An air slide's end position is set by hand, from outside its end bar, and then has to stay put. This piece is the adjustable half of the stop.

- The bar is 25.4 mm thick. From its inner face runs a hole of 12.5 mm diameter, 14.5 mm deep, then a 1/4-28 thread through to the outer face.
- The contact face must move from 0.2 mm under the inner face to 20 mm out of it.
- It meets a hardened stud on the carriage, 7.1 mm across its flat. Bar and stud share an axis only within ordinary machining errors.
- A lock nut, 3.2 mm thick, sits on the outer face and must be full of thread at every setting.
- 546 N at rest, 2.4 million contacts a year; a shock absorber takes the energy first.
- 1,000 a year, indoors.

The range fixes the length. With the face 20 mm out, the screw must still cross 25.4 mm of bar and fill a 3.2 mm nut. At 50.8 mm, 5.4 mm is left outside, which does it.

The contact face is a head of 11.1 mm diameter, larger than the stud, so small errors of alignment don't matter. It is 14.3 mm long, which lets it sink 0.2 mm under the inner face before it seats in its hole.

I turn the screw from tempered 42CrMo4 bar, harden only the face by induction so that the thread stays tough, and blacken it. The thinnest solid section is the 5.1 mm relief behind the head, where 546 N on the axis makes 27 MPa. Its rounded roots suit a load that repeats millions of times. If the two flats are a little out of square, they can meet at the stud's edge, 3.6 mm off the axis. That adds up to 150 MPa of bending, 177 MPa in all: about a fifth of the 900 MPa at which this tempered steel yields. Fatigue counts on the opposite side, where the bending less the 27 MPa pulls with 123 MPa at each contact, a swing of 62 MPa either way of its mean. The notches of a cut thread can make that four times as much, about 250 MPa; turned steel of this strength bears some 380 MPa over millions of contacts. A 1/8 in hexagon socket is broached into the tail, so a key sets the stop from outside while a spanner holds the nut.

The model, in FreeCAD:

```python
"""Stop screw. The striking face is at z = 0 and the shank points to +Z."""

import math

import FreeCAD as App
import Part
from FreeCAD import Vector

INCH = 25.4
UNF_1_4_D = INCH / 4  # 1/4-28 UNF
LEAD = 0.4  # chamfer round the striking face
STOP_L, STOP_LEAD, STOP_HEAD_D, STOP_HEAD_L = 2 * INCH, 0.6, 7 / 16 * INCH, 9 / 16 * INCH
STOP_KEY, STOP_KEY_DEPTH, STOP_PILOT_D, STOP_PILOT_DEPTH = INCH / 8, 3.5, 3.2, 4.5  # hexagon socket
RELIEF_R = 0.5  # root radius of the relief behind the head
RELIEF_W = 2.5  # thread reliefs
SMALL_RELIEF_D = 5.1


def half_section(*points):
    """The face that a round piece is revolved from; points are (diameter, z)."""
    corners = [Vector(d / 2, 0, z) for d, z in points]
    return Part.Face(Part.makePolygon(corners + corners[:1]))


def hexagon(across_flats, z):
    radius = across_flats / math.sqrt(3)
    corners = [Vector(radius * math.cos(math.radians(60 * i)), radius * math.sin(math.radians(60 * i)), z)
               for i in range(6)]
    return Part.Face(Part.makePolygon(corners + corners[:1]))


def relief_section(floor, z, width):
    """The face that a relief groove with rounded roots is revolved from; it runs from z upward."""
    root, outside, top = floor / 2, 1.5 * floor, z + width
    r = RELIEF_R
    k = r * (1 - math.sqrt(0.5))  # from the sharp corner to the middle of the arc, along x and z
    p1 = Vector(root + r, 0, z)
    p2 = Vector(outside, 0, z)
    p3 = Vector(outside, 0, top)
    p4 = Vector(root + r, 0, top)
    p5 = Vector(root, 0, top - r)
    p6 = Vector(root, 0, z + r)
    return Part.Face(Part.Wire([
        Part.LineSegment(p1, p2).toShape(),
        Part.LineSegment(p2, p3).toShape(),
        Part.LineSegment(p3, p4).toShape(),
        Part.Arc(p4, Vector(root + k, 0, top - k), p5).toShape(),
        Part.LineSegment(p5, p6).toShape(),
        Part.Arc(p6, Vector(root + k, 0, z + k), p1).toShape(),
    ]))


screw = half_section(
    (0, 0), (STOP_HEAD_D - 2 * LEAD, 0), (STOP_HEAD_D, LEAD), (STOP_HEAD_D, STOP_HEAD_L),
    (UNF_1_4_D, STOP_HEAD_L), (UNF_1_4_D, STOP_L - STOP_LEAD), (UNF_1_4_D - 2 * STOP_LEAD, STOP_L), (0, STOP_L),
).revolve(Vector(0, 0, 0), Vector(0, 0, 1), 360)
relief = relief_section(SMALL_RELIEF_D, STOP_HEAD_L, RELIEF_W).revolve(Vector(0, 0, 0), Vector(0, 0, 1), 360)
screw = screw.cut(relief).removeSplitter()
screw = screw.cut(Part.makeCylinder(STOP_PILOT_D / 2, STOP_PILOT_DEPTH, Vector(0, 0, STOP_L - STOP_PILOT_DEPTH)))
screw = screw.cut(hexagon(STOP_KEY, STOP_L).extrude(Vector(0, 0, -STOP_KEY_DEPTH)))

result = screw.removeSplitter()
Part.show(result)
```
